Each mecanum wheel rolls on small barrel-shaped rollers, and this is the rigid inside of one; 4,800 are needed a year. It turns on a fixed 8 mm shaft with a needle bearing at each end, 12 mm outside and 10 mm long, pressed in. Thrust washers of 15 mm diameter face its ends, 33.25 mm to each side of the roller's middle. A polyurethane tread is moulded on the outside over the full length, 27 mm across in the middle and 20.6 mm at the ends. The floor pushes on the roller with up to 875 N, and driving pulls the tread along its axis with up to 173 N. Floors may be damp.

At 4,800 a year, cutting time matters, so the core is turned from 15 mm free-cutting bar, from each end in a collet. It is 66 mm long, which leaves 0.5 mm of end play between the washers. The 15 mm diameter matches the washers and leaves 6 mm of tread in the middle and 2.8 mm at the ends.

The bore is 10 mm, clear of the shaft. At each end a seat of 11.975 mm, 10.5 mm deep, takes the bearing with a press fit and leaves a 1.5 mm wall.

Four grooves, 3 mm wide and 1 mm deep, key the tread against the pull along the axis. They lie 6 and 18 mm from the middle, inboard of the bearing seats. Over a seat they would leave only 0.5 mm of steel. Phosphating and a primer bond the tread and protect the steel under it. The end faces and the bore have only the phosphate, which keeps off little rust when dry, so they are greased after moulding, when the bearings go in.

The model, in FreeCAD:

```python
"""Roller core."""

from math import hypot

import FreeCAD as App
import Part
from FreeCAD import Vector

ROLLER_L = 66
NEEDLE = (8, 12, 10)
NEEDLE_SEAT = 10.5
CORE_D = 15
CORE_BORE = 10
CORE_GROOVES, CORE_GROOVE_D, CORE_GROOVE_W = (6, 18), 13, 3  # each side of the middle; the tread keys into them
BEARING_AT = ROLLER_L / 2 - NEEDLE_SEAT
ROLLER_SEAT_D = NEEDLE[1] - 0.025
CORE_SEAT = [(CORE_D / 2, ROLLER_L / 2), (ROLLER_SEAT_D / 2, ROLLER_L / 2, 0.3), (ROLLER_SEAT_D / 2, BEARING_AT), (CORE_BORE / 2, BEARING_AT)]
CORE_SKIN = [*[corner for z in CORE_GROOVES for corner in ((CORE_D / 2, z - CORE_GROOVE_W / 2), (CORE_GROOVE_D / 2, z - CORE_GROOVE_W / 2), (CORE_GROOVE_D / 2, z + CORE_GROOVE_W / 2),
                                                           (CORE_D / 2, z + CORE_GROOVE_W / 2))], (CORE_D / 2, ROLLER_L / 2)]


def chamfered(outline):
    """The corners of a turned outline, with each chamfer put in."""
    corners = []
    for k, (r, z, *size) in enumerate(outline):
        for other in (outline[k - 1], outline[k + 1]) if size else ():
            part = size[0] / hypot(other[0] - r, other[1] - z)
            corners.append((r + (other[0] - r) * part, z + (other[1] - z) * part))
        if not size:
            corners.append((r, z))
    return corners


def half_section(*runs):
    """The face to revolve about z, from runs of corners that follow each other round it."""
    corners = list(dict.fromkeys(corner for run in runs for corner in run))
    points = [Vector(r, 0, z) for r, z in corners]
    return Part.Face(Part.makePolygon(points + points[:1]))


def mirrored(corners):
    return [(r, -z) for r, z in reversed(corners)]


section = half_section(CORE_SKIN, chamfered(CORE_SEAT), mirrored(chamfered(CORE_SEAT)), mirrored(CORE_SKIN))

result = section.revolve(Vector(0, 0, 0), Vector(0, 0, 1), 360)
Part.show(result)
```
